Closes the gear room of a toy car's wheel drive and carries the axle's outer bearing. Origin on the axle, at the drum's end face; z into the drum. In mm.
- Drum: bore 33.5 at the mouth, 33.3 at z 9.3; outside 35.7. Bosses for 2 mm screws end at z 1.8, at (2.3, 12.8), (-11.5, -6.1) and (2.3, -12.8).
- Bush: 6 outside, 2.5 long, with a flange 8 x 0.5 on the outer side. It takes 12 N across and 3.4 N inward, and must be truly centred.
- Gear pins, 1.5 across, fixed in the drum: (8.32, 4.15) and (7.72, -4.23), ending at z -1.4. Support both.
- Gears end at z 4.4 on the first pin, 0.4 on the second and 0.8 on the axle. Keep the first two from sliding down. The axle's gear is 14.5 across.
- The wheel's floor turns at z -2.1. The axle's head, 7 across flats, turns at z -2.0 and brings the inward push to the bush's flange.
- It is fitted blind, by hand, 400,000 times a year, with the bush, the axle and its gear already in it. The axle's tip enters a second bush in the drum, which begins at z 8.1.

Only 2.1 mm separates the drum from the turning wheel. The plate is 1.4 mm thick and the bush flange adds 0.5 mm, which leaves 0.2 mm to the wheel's floor and 0.1 mm to the axle's head. The head lands on the flange first and keeps the floor off it. The screw heads are sunk 1.8 mm so that they stay clear.

The bush has to be centred better than two loose mouldings allow. A spigot 3.5 mm high enters the bore with 0.15 mm of room all round, and six small ribs on it, 0.02 mm oversize, crush as they go in.

Two posts hold the pins' free ends and stop the gears 0.1 mm below their ends. The first post is 3.5 mm across and passes the axle's gear with about 0.3 mm to spare.

Their heights also help the blind fit. The tall post finds the first pin, then the spigot finds the bore, and the low post finds the second pin last.

ABS, injection moulded and parted at the face that lies on the drum.

The model, in CadQuery:

```python
"""Gear cover. z = 0 lies on the axle, 16.7 inside the drum's end face; z points into the drum.
As it goes on with the axle and its gear, it finds the first pin, then the drum's bore and the mesh together, then the drum's own bush and last the second pin."""

import math
import cadquery as cq

DRAFT = 0.7  # degrees
CLEAR_D = 2.2
SEAT_D = 4.2
DRUM_D = 36.4
DRUM_DRAFT = 0.6
MOTOR_Y, MOTOR_Z = 7, -6.1  # the motor's front face
MOTOR_BOSS_H = 1.6
MOTOR_SHAFT_L = 5.5
GEAR_ROOM_D, GEAR_ROOM_Z, COVER_Z, COVER_T = 33.3, -7.4, -16.7, 1.4
PILOT_H, PILOT_T, PILOT_PLAY = 3.5, 1.1, 0.3  # the cover's spigot
CRUSH_RIBS, CRUSH_RIB_D, CRUSH = 6, 1.2, 0.02  # its ribs bear on the drum's bore and centre the outer bush
MODULE = 0.4
STAGES = [(10, 34), (9, 33), (9, 35)]  # teeth of pinion and wheel
LAYERS = [(-10.3, -8.8), (-12.3, -10.5), (-15.9, -12.8)]  # the three wheels
GATE_ROOM = 0.6  # between the motor's boss and its pinion, whose gate stands up to 0.5 proud
PINIONS = [(MOTOR_Z - MOTOR_SHAFT_L, MOTOR_Z - MOTOR_BOSS_H - GATE_ROOM), (LAYERS[1][0], LAYERS[0][0]), (-16.3, LAYERS[1][0])]  # their pinions
CENTRES = [MODULE * sum(stage) / 2 for stage in STAGES]
FIRST_PIN_R = 9.3
GEAR_PIN_D = 1.5
GEAR_PIN_PLAY = 0.05
OUTER_BUSH = (4, 6, 2.5)
BUSH_PRESS = 0.07
COVER_SCREW_R, COVER_SCREW_ANGLES, COVER_WELL = 13, (80, 208, 280), 1.8


def tan(degrees):
    return math.tan(math.radians(degrees))


def polar(r, degrees):
    return r * math.cos(math.radians(degrees)), r * math.sin(math.radians(degrees))


def corner_angle(a, b, opposite):
    return math.degrees(math.acos((a * a + b * b - opposite * opposite) / (2 * a * b)))


FIRST_PIN_ANGLE = 90 - corner_angle(MOTOR_Y, FIRST_PIN_R, CENTRES[0])
SECOND_PIN_ANGLE = FIRST_PIN_ANGLE - corner_angle(FIRST_PIN_R, CENTRES[2], CENTRES[1])
GEAR_AXES = [(0, MOTOR_Y), polar(FIRST_PIN_R, FIRST_PIN_ANGLE), polar(CENTRES[2], SECOND_PIN_ANGLE), (0, 0)]
COVER_SCREWS = [polar(COVER_SCREW_R, a) for a in COVER_SCREW_ANGLES]


def hole(body, plane, at, d, depth, lead):
    """A straight hole, with a lead-in at its mouth."""
    return body.copyWorkplane(cq.Workplane(plane, origin=at)).cskHole(d, d + 2 * lead, 90, depth)


def turned(points):
    """A profile of (radius, z) revolved about z."""
    return cq.Workplane("XZ").polyline(points).close().revolve()


def gear_room(z):
    """The radius of the drum's bore below the partition."""
    return GEAR_ROOM_D / 2 + (GEAR_ROOM_Z - z) * tan(DRUM_DRAFT)


def crush_rib():
    r, lead = CRUSH_RIB_D / 2, COVER_Z + PILOT_H - 1
    return turned([(0, COVER_Z), (r, COVER_Z), (r - (lead - COVER_Z) * tan(DRUM_DRAFT), lead), (r / 2, lead + 0.8), (0, lead + 0.8)])


def thrust_boss(face):
    r = GEAR_PIN_D / 2 + 1
    return turned([(0, COVER_Z - 0.5), (r + 0.05, COVER_Z - 0.5), (r, face - 0.3), (r - 0.3, face), (0, face)])


def pilot(z):
    return gear_room(z) - PILOT_PLAY / 2


outer, top, r = COVER_Z - COVER_T, COVER_Z + PILOT_H, DRUM_D / 2 - 0.4
cover = turned([(0, COVER_Z), (pilot(COVER_Z) - PILOT_T, COVER_Z), (pilot(COVER_Z) - PILOT_T + 0.05, top), (pilot(top) - 0.35, top), (pilot(top - 0.6), top - 0.6), (pilot(COVER_Z), COVER_Z),
                (r, COVER_Z), (r - 0.05, outer + 0.4), (r - 0.4, outer), (0, outer)])

rib = crush_rib().val()
cover = cover.union(
    cq.Workplane("XY")
    .polarArray(gear_room(COVER_Z) + CRUSH - CRUSH_RIB_D / 2, 0, 360, CRUSH_RIBS)
    .eachpoint(lambda loc: rib.moved(loc))
)

cover = cover.union(
    cq.Workplane("XY", origin=(0, 0, COVER_Z))
    .circle(OUTER_BUSH[1] / 2 + 1.3)
    .extrude(LAYERS[2][0] - 0.4 - COVER_Z)
)
cover = hole(cover, "YX", (0, 0, outer), OUTER_BUSH[1] - BUSH_PRESS, OUTER_BUSH[2], 0.2)

for (x, y), (low, _) in zip(GEAR_AXES[1:3], PINIONS[1:]):  # thrust faces, which end just short of the neighbouring wheels' tips
    face = low - 0.1
    cover = cover.union(thrust_boss(face).translate((x, y, 0)))
    cover = hole(cover, "XY", (x, y, face), GEAR_PIN_D + GEAR_PIN_PLAY, face - outer, 0.3)

screw_bosses = (
    cq.Workplane("XY", origin=(0, 0, COVER_Z))
    .pushPoints(COVER_SCREWS)
    .circle(SEAT_D / 2 + 1.2)
    .extrude(COVER_WELL, taper=DRAFT)
)
screw_wells = (
    cq.Workplane("XY", origin=(0, 0, outer))
    .pushPoints(COVER_SCREWS)
    .circle(SEAT_D / 2)
    .extrude(COVER_WELL, taper=DRAFT)
)
cover = (
    cover.union(screw_bosses)
    .cut(screw_wells)
    .copyWorkplane(cq.Workplane("XY", origin=(0, 0, top)))
    .pushPoints(COVER_SCREWS)
    .hole(CLEAR_D)
)

result = cover
```
